Where a gear case rises through the roof of a cast housing on a firefighting robot, spray must be kept out of the motor below. The case is a sharp-cornered rectangle there, 59 × 35 mm, and doesn't move against the housing. The roof's opening is 2 mm larger all round, with 2 mm corner radii, and its edge is 4.5 mm high. The housing is in two halves that close on the case from front and rear, with their seam across the long sides. Two thin leads lie potted flush in the case's left face. The robot works outdoors, and 50 seals a year are needed.

Cast halves vary, and their seam crosses the gap, so the seal has to give. I use closed-cell EPDM foam, which takes up no water and stands weather.

The ring is 3 mm wide in a 2 mm gap: squeezed by a third, it presses on both sides and fills the small step at the seam. Inside it matches the case at 59 × 35 mm, so it can be glued on before the halves close. It also lies flat over the potted leads. Outside it measures 65 × 41 mm with 3 mm corners.

It is cut from 6 mm sheet. That is taller than the opening's edge, so the foam still shows above it when the ring sits a little high or low.

The model, in CadQuery:

```python
"""Tower seal."""

from math import asin, cos, degrees, pi, radians
import cadquery as cq

GASKET_T = 6
TILT_X = 65
WORM_MODULE = 1.5
WORM_D = 18
WHEEL_TEETH = 56
WORM_ANGLE = degrees(asin(WORM_MODULE / WORM_D))
WORM_LEAD = pi * WORM_MODULE / cos(radians(WORM_ANGLE))
WORM_CENTRES = (WORM_D + WHEEL_TEETH * WORM_LEAD / pi) / 2
WORM_BOX = 30
MOUNT_REACH = 20
POST_X = TILT_X - WORM_CENTRES - MOUNT_REACH
POST_W = 24
CASE_Y = (35, 70)
TOWER_GAP = 2

NECK_X = (POST_X - POST_W, TILT_X - WORM_CENTRES + WORM_BOX / 2)  # where the case passes through the tower's roof


def neck_face(gap):
    """The tilt case's section in the tower's roof, grown by a gap."""
    (rear, front), (right, left) = ((low - gap, high + gap) for low, high in (NECK_X, CASE_Y))
    return (
        cq.Workplane("XY")
        .center((rear + front) / 2, (right + left) / 2)
        .rect(front - rear, left - right)
    )


seal = (
    neck_face(TOWER_GAP + 1)
    .extrude(GASKET_T)
    .edges("|Z")
    .fillet(TOWER_GAP + 1)
    .cut(neck_face(0).extrude(GASKET_T))
)

result = seal
```
